Air collects at the high water inlet of a pump's cooling coil. This tube carries it past the coil to the outlet.

Positions are (x, y, height) in mm from the pump's axis and the stand's foot. Both fittings face down and take 5 mm tube with olives. The tube ends at (117, -211, 580) and (327, -56, 378); the nuts reach 11 mm further down and must slide back for fitting.

Keep clear of:
- the barrel's coil, radius 192, heights 342 to 596;
- the foreline's coil, radius 53 about (266, 0);
- a post at (234, -135) and its nut, 42 across corners, which is run up from height 335 to 419.

Orifices in the fittings let through about 0.4 L/min at 4 bar. 120 a year.

Soft copper seals well under olives, resists the water and bends cold. The fittings set 5 mm outside; a 0.8 mm wall leaves a 3.4 mm bore. At 0.4 L/min the water runs at about 0.7 m/s, fast enough to sweep bubbles down the long drop.

From the upper fitting the tube goes straight down to height 548, slants in toward the barrel and drops beside the coil, 8 mm clear of it, to height 357. There it turns level toward the outlet. This run passes the post's nut with 3 mm to spare, so the nut can still be run up.

Past the post it dips to 343 before it rises into the lower fitting. At 357 the last bend would end right at the nut; the dip leaves 14 mm of straight tube below it, so the nut can slide back.

All bends have a 10 mm radius, two diameters, which suits one bending tool.

CAD program (CadQuery, mm):

```python
"""Bleed tube."""

from math import acos, cos, degrees, radians, sin
import cadquery as cq

BRAZE_GAP = 0.1
BARREL_R = 184
RISER_X = 266
RISER_D = 88.9
COIL_D = 8
COIL_TOP = 591.5
COIL_ANGLE = 280
COIL_R = BARREL_R + BRAZE_GAP + COIL_D / 2
FORE_R = RISER_D / 2 + BRAZE_GAP + COIL_D / 2
UPPER_LEAD, FORE_LEAD = (20, 32, 40, 38), (12, 16, 35, 18)  # to the tees: (straight, radius, degrees, straight)
LINK_ANGLE = degrees(acos((COIL_R + FORE_R) / RISER_X))  # the common tangent of both coils
FORE_END = 284  # the lead passes between two of the outlet's nuts
FORE_Z, FORE_WIND, FORE_PITCH = 357, 540 + FORE_END - LINK_ANGLE, 15
TEE_STOP = 12
BLEED_D, BLEED_T, BLEED_KNEE, BLEED_ANGLE = 5, 0.8, 548, 208
BLEED_RUN = [(250, 522), (250, 357), (106, 357), (80, 343), (0, 343)]  # (distance from the lower tee, height)


def polar(r, angle, z=0):
    return cq.Vector(r * cos(radians(angle)), r * sin(radians(angle)), z)


def around(r, angle, z):
    """A place on a circle, with its x pointing outward."""
    return cq.Location((0, 0, 0), (0, 0, 1), angle) * cq.Location((r, 0, z))


def tee_place(straight, radius, bend, length):
    """Where a tee sits, seen from the end of its coil's windings."""
    return cq.Location((radius, straight, 0), (0, 0, 1), 90 - bend) * cq.Location((length + TEE_STOP, radius, 0))


UPPER_TEE = around(COIL_R, COIL_ANGLE, COIL_TOP) * tee_place(*UPPER_LEAD)
LOWER_TEE = (
    cq.Location((RISER_X, 0, 0))
    * around(FORE_R, FORE_END, FORE_Z + FORE_WIND * FORE_PITCH / 360)
    * tee_place(*FORE_LEAD)
)


def bleed_points():
    upper, lower = (cq.Vector(tee.toTuple()[0]) - cq.Vector(0, 0, TEE_STOP) for tee in (UPPER_TEE, LOWER_TEE))
    run = [polar(distance, BLEED_ANGLE, z) + cq.Vector(lower.x, lower.y, 0) for distance, z in BLEED_RUN]
    return [upper, cq.Vector(upper.x, upper.y, BLEED_KNEE), *run, lower]


points = bleed_points()
path = cq.Wire.makePolygon(points).fillet(2 * BLEED_D)
d = BLEED_D
wall = BLEED_T

result = (
    cq.Workplane(cq.Plane(origin=points[0], xDir=(1, 0, 0), normal=(0, 0, -1)))
    .circle(d / 2)
    .circle(d / 2 - wall)
    .sweep(path)
)
```
